A toy robot's right foot closes round its gear case, and this is the half that faces the other foot, 100,000 a year. Measured inward from the seam, lengthwise from the ankle axis and up from the floor, the case's side lies at 12.4 mm and carries two 3 mm pegs, 2.7 mm long, 0.5 mm ahead at height 8 and 18 mm ahead at height 19; its top rises to 28.5 mm near the ankle, and the outer half has screw posts 38.3 mm ahead at height 7.2 and 26.5 mm behind at height 21, each with a 4.4 mm spigot that stands 1 mm past the seam, for 2.3 mm screws with 4.4 mm heads. The shin's 7 mm peg enters at height 17, from a shoulder 19.5 mm inward to a tip at 13.5, and may pull sideways with 60 N; all wheels are under the outer half, and toe and heel must catch the robot when it tips.

Two pegs in two round holes would fight over every scatter in the mouldings. So one socket is round, 3.12 mm, and fixes the gear case, while the other is a slot 0.4 mm longer each way along the line between the pegs and only stops it turning. Both stand on the shell as tubes that end 0.1 mm short of the case.

The shell is ABS, 1.3 mm thick, and is moulded across the foot. A 7.2 mm hole in its side takes the shin's peg. The top is open above 25.8 mm, from 16 mm ahead of the ankle to 16.5 mm behind, so the gear case can rise through it. The opening's edges lean 3.5°, because the mould's two sides close on each other there.

The sole is 2 mm off the floor. Small skids come down to 0.6 mm under the toe and 0.4 mm under the heel, and catch a tilt early. Two screws go in from this side through tubes that nest on the outer half's posts.

The part in CadQuery (millimetres):

```python
"""Foot inner right. x runs inward from the seam and z up from the floor; the toe points to -y, and the ankle's axis lies at y = -1. It is drawn as the left foot's half, then mirrored."""

import math
import cadquery as cq

WALL, SHELL, THIN = 1.6, 1.3, 1.3  # floor under the screws' heads; the foot's shell; its sole
DRAFT, SHUT = 1.0, 3.5  # walls; edges of openings along which core and cavity close on each other
PLAY = 0.1  # round trapped pieces, a side
CLEAR = 2.5
SPIGOT = 4.4
TUBE = 7.6
WELL = 5.0
NEST = 1.0
SEAT = NEST + WALL  # from the seam to the screw's head
FOOT = [(0.5, -19.2, 19.2, -45.5, 32.8, 3.1), (8, -19.5, 19.5, -46.2, 33.5, 3.1), (14, -19.3, 19.3, -45, 33.2, 3.1), (20, -18.4, 18.4, -42, 31.5, 3.1), (25, -16.6, 16.6, -37, 28.5, 3), (29, -13.6, 13.6, -30, 24, 2.8),
        (32, -9, 9, -21, 16.5, 2.6), (33.3, -4, 4, -12, 8, 2.4)]
HIP_Y = -1
ANKLE_Z = 17
ANKLE_PIN = 7
SOLE_Z = 2
WELT = [(-55, 5.4), (-33, 5.4), (-31, 3.4), (-21, 3.4), (-19, 5.4), (12, 5.4), (14, 3.4), (22, 3.4), (24, 5.4), (45, 5.4), (45, -1), (-55, -1)]  # round the sole, (y, z)
SKIDS = [(-40, 0.6), (29, 0.4)]  # under toe and heel: y, height over the floor
FOOT_SCREWS = [(0, -39.3, 7.2), (0, 25.5, 21)]
CASE_X = -3.5
CASE_HALF = 8.9
CASE_PEGS = [(-1.5, 8), (-19, 19)]
PEG_SEAT = 3.12
PEG_SLOT = 0.4
Z = cq.Vector(0, 0, 1)


def section(z, x0, y0, y1, power, slope, seam):
    """One outline of the skin at height z, from the seam to x0. It leans in from the seam by the draft."""
    middle, half, high = (y0 + y1) / 2, (y1 - y0) / 2, x0 - seam
    lean = min(slope * abs(high), 0.6 * half)
    turns = [k * math.pi / 400 for k in range(401)]
    rise = [abs(math.sin(t)) ** (2 / power) if 0 < k < 400 else 0 for k, t in enumerate(turns)]
    fine = [cq.Vector(seam + high * r, middle + (half - lean * r) * math.copysign(abs(math.cos(t)) ** (2 / power), math.cos(t)), z) for t, r in zip(turns, rise)]
    bend = [0, *((b - a).getAngle(c - b) / math.pi for a, b, c in zip(fine, fine[1:], fine[2:]))]
    run = [0]
    for a, b, turn in zip(fine, fine[1:], bend):
        run.append(run[-1] + (b - a).Length + 0.5 * half * turn)
    points, i = [fine[0]], 0
    for k in range(1, 14):
        s = run[-1] * k / 14
        while run[i + 1] <= s:
            i += 1
        points.append(fine[i] + (fine[i + 1] - fine[i]) * ((s - run[i]) / (run[i + 1] - run[i])))
    points.append(fine[-1])
    ways = [cq.Vector(way * high, -lean, 0).normalized() * (points[1] - points[0]).Length for way in (1, -1)]
    curve = cq.Edge.makeSpline(points, tangents=ways, parameters=[float(k) for k in range(15)], scale=False)
    return cq.Wire.assembleEdges([curve, cq.Edge.makeLine(points[-1], points[0])])


def even(rows, count):
    """Rows at even steps, on a smooth curve through the given ones, each with the rates at which its sizes change."""
    steps = [math.hypot(b[0] - a[0], sum(abs(v - u) for u, v in zip(a[1:5], b[1:5])) / 4) for a, b in zip(rows, rows[1:])]
    rates = [[(v - u) / h for u, v in zip(a, b)] for a, b, h in zip(rows, rows[1:], steps)]
    slopes = [[(p * k + q * h) / (h + k) for p, q in zip(a, b)] for a, b, h, k in zip(rates, rates[1:], steps, steps[1:])]
    slopes = [[1.25 * r - 0.25 * s for r, s in zip(rates[0], slopes[0])], *slopes, [1.25 * r - 0.25 * s for r, s in zip(rates[-1], slopes[-1])]]
    for i in range(count):
        s, k = i * sum(steps) / (count - 1), 0
        while k < len(steps) - 1 and s > steps[k]:
            s, k = s - steps[k], k + 1
        t, h, ends = s / steps[k], steps[k], list(zip(rows[k], rows[k + 1], slopes[k], slopes[k + 1]))
        yield ([(1 + 2 * t) * (1 - t) ** 2 * a + t * (1 - t) ** 2 * h * p + t * t * (3 - 2 * t) * b + t * t * (t - 1) * h * q for a, b, p, q in ends],
               [6 * t * (t - 1) * (a - b) / h + (1 - t) * (1 - 3 * t) * p + t * (3 * t - 2) * q for a, b, p, q in ends])


def foot_skin(grow=0.0):
    """A smooth solid through the foot's rows, larger all round by grow."""
    outlines, seam = [], 0.3 if grow < 0 else 0.0  # a room reaches past the seam
    for row, rate in even(FOOT, len(FOOT) + 4):
        flare = [way * r / rate[0] for way, r in zip((-1, 1, -1, 1), rate[1:5])]
        lift = -grow * math.sin(math.atan(sum(flare) / 4))
        x0, _, y0, y1 = [v + way * (grow * math.hypot(1, f) + f * lift) for v, way, f in zip(row[1:5], (-1, 1, -1, 1), flare)]
        slope = math.tan(math.radians(1.5 * DRAFT)) * min(math.hypot(1, max(map(abs, flare))), 4)
        outlines.append(section(row[0] + lift, x0, y0, y1, row[5], slope, seam))
    return cq.Solid.makeLoft(outlines)


def outline(points, x, inset=0.0):
    """A closed sketch through points (y, z) or (y, z, corner radius), drawn smaller all round by inset."""
    flat = [cq.Vector(p[0], p[1], 0) for p in points]
    hand = math.copysign(1, sum(a.cross(b).z for a, b in zip(flat, flat[1:] + flat[:1])))
    corners = []
    for before, here, after, given in zip(flat[-1:] + flat, flat, flat[1:] + flat[:1], points):
        a, b = (here - before).normalized(), (after - here).normalized()
        tip, turn = here + Z.cross(a + b) * (hand * inset / (1 + a.dot(b))), math.atan2(a.cross(b).z, a.dot(b))
        radius = max(given[2] - inset * math.copysign(1, turn * hand), 0.2) if len(given) > 2 else 0
        back = radius * math.tan(abs(turn) / 2)
        corner = (tip - a * back, tip + (b - a).normalized() * (radius / math.cos(turn / 2) - radius), tip + b * back) if radius else (tip,)
        corners.append([(p.x, p.y) for p in corner])
    sketch = cq.Workplane("YZ", origin=(x, 0, 0)).moveTo(*corners[0][-1])
    for corner in corners[1:] + corners[:1]:
        sketch = sketch.lineTo(*corner[0])
        if len(corner) > 1:
            sketch = sketch.threePointArc(corner[1], corner[2])
    return sketch.close().val()


def pad(points, start, end, draft=DRAFT):
    """The sketch extruded from start to end; it narrows by the draft, or widens if that is negative."""
    inset = abs(end - start) * math.tan(math.radians(draft))
    return cq.Solid.makeLoft([outline(points, start), outline(points, end, inset)], True)


def rect(u0, u1, v0, v1):
    return [(u0, v0), (u1, v0), (u1, v1), (u0, v1)]


def rod(d, start, length, draft):
    """A round feature along -x that starts d across and narrows by the draft."""
    end = d / 2 - length * math.tan(math.radians(draft))
    return cq.Solid.makeCone(d / 2, end, length, cq.Vector(*start), cq.Vector(-1, 0, 0))


def polar(centre, radius, angle):
    return centre[0] + radius * math.cos(math.radians(angle)), centre[1] + radius * math.sin(math.radians(angle))


def well(spot):
    """Nest for the spigot, hole for the shank, and well for head and driver."""
    profile = [(0, -1), (SPIGOT / 2 + PLAY, -1), (SPIGOT / 2 + PLAY, NEST), (CLEAR / 2, NEST), (CLEAR / 2, SEAT), (WELL / 2, SEAT), (WELL / 2 + 0.52, SEAT + 50), (0, SEAT + 50)]
    return cq.Workplane("XY", origin=spot).polyline([(-h, r) for r, h in profile]).close().revolve(360, (0, 0, 0), (1, 0, 0))


ANKLE_AT = (HIP_Y, ANKLE_Z)


def under_sole(rise=0.0):
    return pad(rect(-60, 60, -10, SOLE_Z + rise), 1, -25, -DRAFT * 0.6)


def peg_slot(start, end, draft, wall=0.0):
    """The seat of the gear case's far peg, or with a wall its socket."""
    (y0, z0), (y1, z1), r = *CASE_PEGS, PEG_SEAT / 2 + wall
    along = math.degrees(math.atan2(z1 - z0, y1 - y0))
    corners = [(*polar(polar((y1, z1), u * (r + PEG_SLOT), along), v * r, along + 90), r - 0.1) for u, v in ((1, 1), (-1, 1), (-1, -1), (1, -1))]
    return pad(corners, start, end, draft)


def make_foot_inner_left():
    case = CASE_X - (CASE_HALF + PLAY)
    raised = foot_skin(0.5)
    toe_cap = pad([(-55, 15), (-37, 18.5, 8), (-31, 26), (-31, 40), (-55, 40)], 1, -25, DRAFT * 0.6)
    welt = pad(WELT, 1, -25, DRAFT * 0.6)
    half = (
        cq.Workplane(obj=foot_skin())
        .union(raised.intersect(toe_cap))
        .union(raised.intersect(welt))
        .cut(under_sole())
    )
    for y, z in SKIDS:
        half = half.union(pad(rect(y, y + 3, z, SOLE_Z + 0.6), 0, -4, DRAFT))

    # Shells the piece: takes the room away, but for the posts and ribs that stand in it
    sockets = [rod(5.4, (case, *CASE_PEGS[0]), 20, -DRAFT * 0.6), peg_slot(case, case - 20, -DRAFT * 0.6, (5.4 - PEG_SEAT) / 2)]
    tubes = [rod(TUBE, (x + 1, y, z), 50, -DRAFT * 0.6) for x, y, z in FOOT_SCREWS]
    room = foot_skin(-SHELL)
    for feature in (under_sole(THIN), *sockets, *tubes):
        room = room.cut(feature)
    half = half.cut(cq.Workplane(obj=room))

    # The opening under the shin, then the seats of the ankle's pin and the gear case's pegs
    half = (
        half.cut(pad([(-17, 40), (-17, 25.8, 2.2), (15.5, 25.8, 2.7), (15.5, 40)], 1, -25, SHUT))
        .cut(cq.Workplane("YZ", origin=(-16.5, *ANKLE_AT)).circle((ANKLE_PIN + 0.2) / 2).extrude(-5))
        .cut(rod(PEG_SEAT, (case, *CASE_PEGS[0]), 15.5 - abs(case), DRAFT * 0.6))
        .cut(peg_slot(case, -15.5, DRAFT * 0.6))
    )
    for spot in FOOT_SCREWS:
        half = half.cut(well(spot))
    return half


result = make_foot_inner_left().mirror("YZ")
```
